It joins a small gripper to a robot's wrist. Datum: back of the gripper's plate, midway between the fixing screws (x right, y back, z up; mm).
- Plate: M3 screws from the front at x ±13, reaching 6 mm in; 3 mm dowels at (±7.5, 2.5), standing 3 mm out. Their spacing may scatter a little.
- Wrist: a vertical 10 mm shaft on an axis at y 28, entering 10 mm from above, with a flat 4.5 mm from its axis. The tool must always go back at the same angle and height.
- An air fitting, 8 mm across, comes out of the plate at x 0, z -7.5, and reaches back to y 7.5.
- Load: 50 N upward, 67.5 mm in front of the plate's back; nothing may bend.
- 600 a year.

The push brings 50 × 67.5 = 3.4 N m to the plate and 4.8 N m to the shaft, with accurate bores at both ends, so it is milled 6061-T6, 12 mm high.

The shaft enters an H7 bore 10 mm deep and stops on a shoulder, which fixes the height. An M4 set screw from the left meets the flat and fixes the angle. For grip, a 1 mm slit runs from the back edge through the bore into a window in front of it. That leaves two arms, which an M3 screw behind the shaft pinches together. Beside the window each arm is about 4 mm wide and 12 high, thin enough to close and still at only about 25 MPa under the push.

The left dowel has a reamed hole. The right one has a slot of 3.04 by 5 mm that points at it, so scatter does no harm. A notch 3.2 mm high underneath clears the air fitting by 0.7 mm.

The model, in CadQuery:

```python
"""Wrist adapter."""

import cadquery as cq

LEAD_IN = 0.3
PITCH = {1.6: 0.35, 2.5: 0.45, 3: 0.5, 4: 0.7, 5: 0.8}
CLEARANCE = {1.6: 1.8, 2.5: 2.9, 3: 3.4, 4: 4.5}
COUNTERBORE = {1.6: 3.2, 2.5: 5.2, 3: 6, 4: 7.5}
RUN_OUT = 2  # pitches drilled beyond a blind thread
DOWEL_D, DOWEL_L, DOWEL_DEPTH, REAM_STOCK = 3, 8, 5, 0.3  # ISO 2338 m6 in H7 holes, shut in between its two pieces
DOWEL_SEAT, REAM_ROOM = DOWEL_L - DOWEL_DEPTH + 0.3, 1  # depth in the piece that it locates; drilled beyond the reamer
ADAPTER_H = 12
ADAPTER_HALF = 17.5
ADAPTER_CONE = 1.8
WRIST_Y, WRIST_R = 28, 13  # y of the shaft's axis, and half the adapter's width round it
WRIST_D, WRIST_DEPTH, WRIST_SHOULDER = 10, 10, 6  # H7, for the arm's wrist shaft, which stops on the shoulder
ADAPTER_SCREW_X, ADAPTER_THREAD = 13, 7
ADAPTER_OUTLINE = [(-ADAPTER_HALF, 0, 2), (ADAPTER_HALF, 0, 2), (ADAPTER_HALF, 10, 4), (WRIST_R, 16, 8), (WRIST_R, WRIST_Y + WRIST_R, WRIST_R - 0.5),
                   (-WRIST_R, WRIST_Y + WRIST_R, WRIST_R - 0.5), (-WRIST_R, 16, 8), (-ADAPTER_HALF, 10, 4)]
ADAPTER_WINDOW = [(-9, 6, 3.5), (9, 6, 3.5), (9, 19, 3.5), (-9, 19, 3.5)]
ADAPTER_DOWELS = [(side * 7.5, 2.5) for side in (-1, 1)]  # (x, z)
LOCATING_HOLE, CLOCKING_SLOT = ADAPTER_DOWELS  # one dowel locates the adapter; the other, in a slot that points at it, only clocks it
CLOCKING_L, CLOCKING_W = DOWEL_D + 2, DOWEL_D + 0.04
ADAPTER_NOTCH, NOTCH_H = [(-5, -4, 3.2), (5, -4, 3.2), (5, 10, 3.2), (-5, 10, 3.2)], 3.2  # over the air fitting
SLIT_W, PINCH_Y, PINCH_Z, PINCH_SEAT = 1, WRIST_Y + 8.2, (ADAPTER_H - WRIST_DEPTH) / 2, -4


def outline(corners):
    """A sketch through corners (u, v, radius)."""
    points = [c[:2] for c in corners]
    sketch = cq.Sketch().polygon(points + points[:1])
    for u, v, radius in corners:
        sketch = sketch.vertices(cq.selectors.NearestToPointSelector((u, v, 0))).fillet(radius).reset()
    return sketch


top = cq.Workplane("XY", origin=(0, 0, ADAPTER_H / 2))
front = cq.Workplane("XZ")  # local (x, z)
left = cq.Workplane("ZY", origin=(-WRIST_R, 0, 0))  # local (z, y)

window = cq.Workplane("XY").placeSketch(outline(ADAPTER_WINDOW)).extrude(ADAPTER_H, both=True)
notch = cq.Workplane("XY").placeSketch(outline(ADAPTER_NOTCH)).extrude(NOTCH_H).translate((0, 0, -ADAPTER_H / 2))
slit = cq.Workplane("XY", origin=(0, WRIST_Y, 0)).box(SLIT_W, 2 * WRIST_R, ADAPTER_H)

adapter = (
    cq.Workplane("XY")
    .placeSketch(outline(ADAPTER_OUTLINE))
    .extrude(ADAPTER_H / 2, both=True)
    .faces("<Z")
    .edges()
    .chamfer(ADAPTER_CONE)
    .cut(window)
)

# wrist shaft
adapter = (
    adapter.copyWorkplane(top)
    .pushPoints([(0, WRIST_Y)])
    .cskHole(WRIST_D, WRIST_D + 2 * LEAD_IN, 90, WRIST_DEPTH)
    .pushPoints([(0, WRIST_Y)])
    .hole(WRIST_SHOULDER)
    .cut(notch)
    .cut(slit)
)

# threads and dowels in the front
screws = [(-ADAPTER_SCREW_X, 0), (ADAPTER_SCREW_X, 0)]
slot_x, slot_z = CLOCKING_SLOT
slot_mouth = cq.selectors.BoxSelector(
    (slot_x - 3, -0.1, slot_z - 3), (slot_x + 3, 0.1, slot_z + 3), boundingbox=True
)
adapter = (
    adapter.copyWorkplane(front)
    .pushPoints(screws)
    .hole(3, ADAPTER_THREAD)
    .pushPoints(screws)
    .hole(3 - PITCH[3], ADAPTER_THREAD + RUN_OUT * PITCH[3])
    .pushPoints([LOCATING_HOLE])
    .cskHole(DOWEL_D, DOWEL_D + 2 * LEAD_IN, 90, DOWEL_SEAT)
    .pushPoints([LOCATING_HOLE])
    .hole(DOWEL_D - REAM_STOCK, DOWEL_SEAT + REAM_ROOM)
    .pushPoints([CLOCKING_SLOT])
    .slot2D(CLOCKING_L, CLOCKING_W)
    .cutBlind(-DOWEL_SEAT)
    .edges(slot_mouth)
    .chamfer(LEAD_IN)
)

# cross hole and pinch screw
adapter = (
    adapter.copyWorkplane(left)
    .pushPoints([(PINCH_Z, WRIST_Y)])
    .hole(4, WRIST_R)
    .pushPoints([(PINCH_Z, PINCH_Y)])
    .cboreHole(CLEARANCE[3], COUNTERBORE[3], WRIST_R + PINCH_SEAT, WRIST_R)
    .pushPoints([(PINCH_Z, PINCH_Y)])
    .hole(3)
)

result = adapter
```
